- Purpose: to join two battery cells in series at the closed end of their box.
- The cells lie side by side, axes 19.8 mm apart. One end is a plus pole, flat or button; the other carries a coil spring, 7.6 mm inside, soldered to this part.
- Behind each cell stands a plastic wall, 1.05 mm thick at its top and 1.2 degrees thicker a side going down. The cell axes are 4.75 mm below the top. Each wall has a 3.6 mm wide window whose upper edge is 8.75 mm down.
- Between the walls is a gap. A lid hook comes down through it to 7.4 mm below the wall tops, and flexes to 0.7 mm on the cell side of the walls' mid-plane.
- 5 A at peaks, up to 13 N from each cell.
- No screws; it stays put when cells are pulled out. 5,000 a year.

Two separate contacts and a wire would mean two more solder joints, so I make one piece: a clip over each wall and a strip between them.

Where the strip runs is settled by the lid hook. Across the top it would block the hook, and high on the cell side the hook would strike it as it flexes, since the clips' inner faces are only 0.55 mm from the mid-plane. So the strip joins the feet of the long legs. It is 3 mm high, and its top is almost 3 mm under the hook's tip. With 10.8 mm of brass 0.38 mm thick it adds about 0.6 milliohm, or 15 mW at 5 A.

Each clip has a 1.1 mm throat that the tapering wall spreads, so it grips. A lanced barb snaps under the window's edge and holds against a pull. The raised poles, 5 mm across and 0.8 mm high, touch a flat cell on one side and centre the spring on the other.

Brass is stamped and folded easily, and nickel plating keeps the contact faces clean.

The model, in build123d:

```python
"""Link contact. Two clips in one strip, which puts the cells in series.."""

from build123d import *

CELL_Y = 9.9
CELL_Z = 11.2
FIN_TOP = 16.2
CONTACT_T, CONTACT_W, CONTACT_GAP, CONTACT_R, CONTACT_LEGS = 0.38, 9, 1.1, 0.4, (13.4, 8)
POLE_D, POLE_H, LINK_H = 5, 0.8, 3  # the raised pole reaches a flat-topped cell, and centres a spring
BARB_W, BARB_L, BARB_RISE, BARB_Z = 2.6, 3, 8, 4
CUT = Mode.SUBTRACT
UP = (Align.CENTER, Align.CENTER, Align.MIN)


def block(x, y, z, mode=Mode.ADD):
    """A box over three spans; a single number is a centred width."""
    x, y, z = [sorted(s) if isinstance(s, tuple) else (-s / 2, s / 2) for s in (x, y, z)]
    with Locations((x[0], y[0], z[0])):
        Box(x[1] - x[0], y[1] - y[0], z[1] - z[0], align=Align.MIN, mode=mode)


def clip():
    """A contact over a bulkhead of the box, z = 0 under its crown, which is at FIN_TOP and stands 0.25 mm clear above the wall's top. Its long leg, at -X, has the pole toward the cell and the barb toward the bulkhead.."""
    inner, outer, barb_root = CONTACT_GAP / 2, CONTACT_GAP / 2 + CONTACT_T, BARB_Z - FIN_TOP
    with BuildPart(mode=Mode.PRIVATE) as contact:
        with BuildSketch(Plane.XZ):
            with Locations((0, CONTACT_T - CONTACT_LEGS[0])):
                RectangleRounded(2 * outer, 2 * CONTACT_LEGS[0], CONTACT_R + CONTACT_T)
                RectangleRounded(2 * inner, 2 * (CONTACT_LEGS[0] - CONTACT_T), CONTACT_R, mode=CUT)
            for side, leg in zip((Align.MAX, Align.MIN), CONTACT_LEGS):
                with Locations((0, -leg)):
                    Rectangle(2 * outer, 2 * CONTACT_LEGS[0], align=(side, Align.MAX), mode=CUT)
        extrude(amount=CONTACT_W / 2, both=True)
        for face, mode in ((outer, Mode.ADD), (inner, CUT)):
            with Locations(Pos(-face, 0, CELL_Z - FIN_TOP) * Rot(0, -90, 0)):
                Cone(POLE_D / 2 + POLE_H, POLE_D / 2, POLE_H, align=UP, mode=mode)
        block((-outer, -inner), BARB_W + 0.04, (barb_root, barb_root + BARB_L + 0.04), CUT)
        with Locations(Pos(-inner - CONTACT_T / 2, 0, barb_root) * Rot(0, BARB_RISE, 0)):
            block(CONTACT_T, BARB_W, (-0.1, BARB_L))
    return contact.part


with BuildPart() as link:
    with GridLocations(1, 2 * CELL_Y, 1, 2):
        add(clip())
    block((-CONTACT_GAP / 2 - CONTACT_T, -CONTACT_GAP / 2), 2 * CELL_Y - CONTACT_W, (-CONTACT_LEGS[0], LINK_H - CONTACT_LEGS[0]))

result = link.part
```
